- Closes the end of a robot joint's housing over its electronics, and comes off for service.
- Datum: the barrel's axis, at the height where it crosses the housing's sloping rim.
- Housing: painted barrel, 90 mm outside, 3 mm wall. The rim slopes 15°, highest on the side called 0°.
- A foam gasket lies on the rim, 3 mm thick when free, to be squeezed to 2 mm.
- Three M3 tapped standoffs at radius 37.5 mm, at 60°, 180° and 300°; their tops are 13.1 mm above the datum. Button-head screws with 6 mm sealing washers go into them.
- Inside, wires at the middle rise to 14 mm. A solenoid button at 120° rises to 9.6 mm, and its frame reaches radius 40.5 mm.
- Indoors, IP54, knocked by hands and parts.
- 5,000 a year.

A tough shell with a sloping skirt, wanted 5,000 times a year, suits injection moulding in PC-ABS. The dome has a 2 mm wall and 2.5° of draft. Its top is 20 mm above the datum, which leaves 18 mm inside for wires that need 14.

Screw seats 2 mm thick rest on the standoffs, so the standoffs, not the screws' torque, set the gasket's squeeze. The shelf over the gasket stands 2 mm above the rim. A skirt reaches 1 mm below the rim, with play round the barrel for paint and casting tolerance (0.4 mm at 0°, growing with the skirt's 0.75° of draft to 0.7 mm at 180°), and shields the gasket from splashes.

The screw heads sit in three notches, 6.6 mm wide to take the 6 mm washers and open at the top, so that the mould needs no slides for them. The dome's edge has a 7 mm radius outside and 5 mm inside, which keeps the wall even.

The part in CadQuery (millimetres):

```python
"""Large cap. z = 0 lies on the barrel's axis, 102 below the brief's datum; x points to the side called 0°, where the port is."""

import cadquery as cq
from math import cos, radians, sin, sqrt, tan

POST_ANGLES = (60, 180, 300)  # from the port
RIM_SLOPE, CAP_WALL, CAP_DRAFT, CAP_INSET, CAP_CROWN = 15, 2, 2.5, 1.5, 1
BEAD, BEAD_TOP, BEAD_EDGE, BEAD_DRAFT, SKIRT, SKIRT_PLAY, NOTCH = 1.7, 3.4, 1.2, 0.75, 1, 0.55, 6.6
GASKET_SQUEEZED = 2
BEARING_WIDTH = 5
WINDING_GAP = 0.5
BOARD_Z = 16
BOARD = 1.6
COVER = 1.5
CAP_STANDOFF = 5

# z runs from the output seam to the cap, x to the port. Round sizes are radii.
r = 45
cross = 66  # output seam to the port's axis
rim = 36  # port's axis to the middle of the sloping rim
cap = 56  # port's axis to the top of the cap
cap_edge = 7
post = 37.5  # circle of the cap screws
# gear
flange, spline, race, brim, plate = 7, 10.5, 14, 3, 3.5
# motor and head
stack, winding, standoff = 21, 5, 16

top = cross + cap
shoulder = flange + spline + race + brim + plate
stack_top = shoulder + WINDING_GAP + winding + stack
deck = stack_top + winding + WINDING_GAP + BEARING_WIDTH
cover_z = deck + BOARD_Z + BOARD + standoff
notch_z = cover_z + COVER + CAP_STANDOFF + CAP_WALL


def polar(r, angle):
    return r * cos(radians(angle)), r * sin(radians(angle))


def above_rim(lift):
    """Everything above a plane parallel to the sloping rim."""
    slope = radians(RIM_SLOPE)
    rim_plane = cq.Plane(
        origin=(0, 0, cross + rim + lift / cos(slope)),
        xDir=(cos(slope), 0, sin(slope)),
        normal=(-sin(slope), 0, cos(slope)),
    )
    return cq.Workplane(rim_plane).rect(300, 300).extrude(150)


def cap_dome(inset):
    """The crowned, drafted body of a cap, so far inside its skin."""
    dome_r, dome_top, low = r - CAP_INSET - inset, top - inset, cross + rim - r / 2
    edge = dome_top - CAP_CROWN
    crown_r = (dome_r**2 + CAP_CROWN**2) / (2 * CAP_CROWN)
    middle = (dome_r / 2, dome_top - crown_r + sqrt(crown_r**2 - (dome_r / 2) ** 2))
    return (
        cq.Workplane("XZ")
        .moveTo(0, dome_top)
        .threePointArc(middle, (dome_r, edge))
        .lineTo(dome_r + (edge - low) * tan(radians(CAP_DRAFT)), low)
        .lineTo(0, low)
        .close()
        .revolve(360, (0, 0, 0), (0, 1, 0))
        .edges(cq.selectors.RadiusNthSelector(0))  # the crown's edge
        .fillet(cap_edge - inset)
    )


def cap_notches(grow):
    width = NOTCH + 2 * grow
    return (
        cq.Workplane("XY", origin=(0, 0, notch_z - grow))
        .polarArray(post + 6, POST_ANGLES[0], 360, len(POST_ANGLES))
        .slot2D(12 + width, width)
        .extrude(10, taper=-3)
    )


def cap_bead(beyond, lift):
    """A drafted drum, so far beyond the barrel at the middle of the rim, up to a plane above the rim."""
    draft, middle = tan(radians(BEAD_DRAFT)), cross + rim
    drum = cq.Solid.makeCone(r + beyond + draft * middle, r + beyond - draft * (top - middle), top)
    return cq.Workplane(obj=drum).cut(above_rim(lift))


cap_outside = (
    cap_bead(BEAD, BEAD_TOP)
    .edges("%ELLIPSE")
    .fillet(BEAD_EDGE)
    .union(cap_dome(0))
    .cut(cap_notches(0))
    .intersect(above_rim(-SKIRT))
)

cap_inside = cap_bead(SKIRT_PLAY, GASKET_SQUEEZED).union(cap_dome(CAP_WALL).cut(cap_notches(CAP_WALL)))

screw_holes = (
    cq.Workplane("XY", origin=(0, 0, notch_z))
    .pushPoints([polar(post, a) for a in POST_ANGLES])
    .circle(1.7)
    .extrude(-CAP_WALL)
)

result = cap_outside.cut(cap_inside).cut(screw_holes)
```
